A magazine's lift raises a stack of timbers. Two cylinders push up a yoke on each side, and this plate hangs between the yokes. Positions are in mm from the midpoint between the cylinders, x toward them.

- Cylinders: 88 mm across at x = ±689; the plate travels past them.
- Four yoke legs, 63.5 x 88.9 mm, on top at (±689, ±390).
- Two bearers for the timbers on top, and two beams 1,378 mm long underneath, all along x at y = ±390.
- A guide plate underneath, along y at x = −555.
- Fixed partitions begin at y = 605 and y = −713.
- Load: 900 kg of timber; if the lift jams, 9.8 kN at each leg.
- One per station, 200 a year.

The bearers lie right above the beams, so the timbers' weight squeezes the plate and doesn't bend it. Its job is to pass the load from beams to legs, and to hold legs, beams and guide square to each other. One flat sheet does that without a fitted frame.

I cut it by laser from 9.53 mm S235, 1,512 x 1,192 mm. At y = ±596 it stays 9 mm clear of the nearer partitions. In x it runs past the legs, so they stand fully on it and can be welded all round.

A notch in each side, 126 mm deep and 472 wide, lets the cylinder through with 15 mm to spare, and ends 110 mm before the legs. Corners are rounded by 5 mm and open edges broken by 0.5. It weighs about 126 kg, and is painted after welding.

The part in FreeCAD (millimetres):

```python
"""Lift plate."""

import FreeCAD as App
import Part
from FreeCAD import Vector

EDGE_BREAK = 0.5  # the chamfer on cut edges that a hand meets
LIFT = (1512, 1192)
LIFT_T = 9.53
LIFT_NOTCH = (126, 472)


def lift_plate_blank():
    x, y = LIFT[0] / 2, LIFT[1] / 2
    notch_x, notch_y = x - LIFT_NOTCH[0], LIFT_NOTCH[1] / 2
    points = [
        (-x, -y), (x, -y),
        (x, -notch_y), (notch_x, -notch_y), (notch_x, notch_y), (x, notch_y),
        (x, y), (-x, y),
        (-x, notch_y), (-notch_x, notch_y), (-notch_x, -notch_y), (-x, -notch_y),
    ]
    outline = Part.makePolygon([Vector(px, py, 0) for px, py in points + points[:1]])
    blank = Part.Face(outline).extrude(Vector(0, 0, LIFT_T))
    upright = [e for e in blank.Edges if abs(e.CenterOfMass.z - LIFT_T / 2) < 0.01]
    return blank.makeFillet(5, upright)


plate = lift_plate_blank()
# The outlines of the bottom and top faces
open_edges = [e for e in plate.Edges if abs(e.CenterOfMass.z - LIFT_T / 2) > LIFT_T / 2 - 0.01]
plate = plate.makeChamfer(EDGE_BREAK, open_edges)

result = plate
Part.show(result)
```
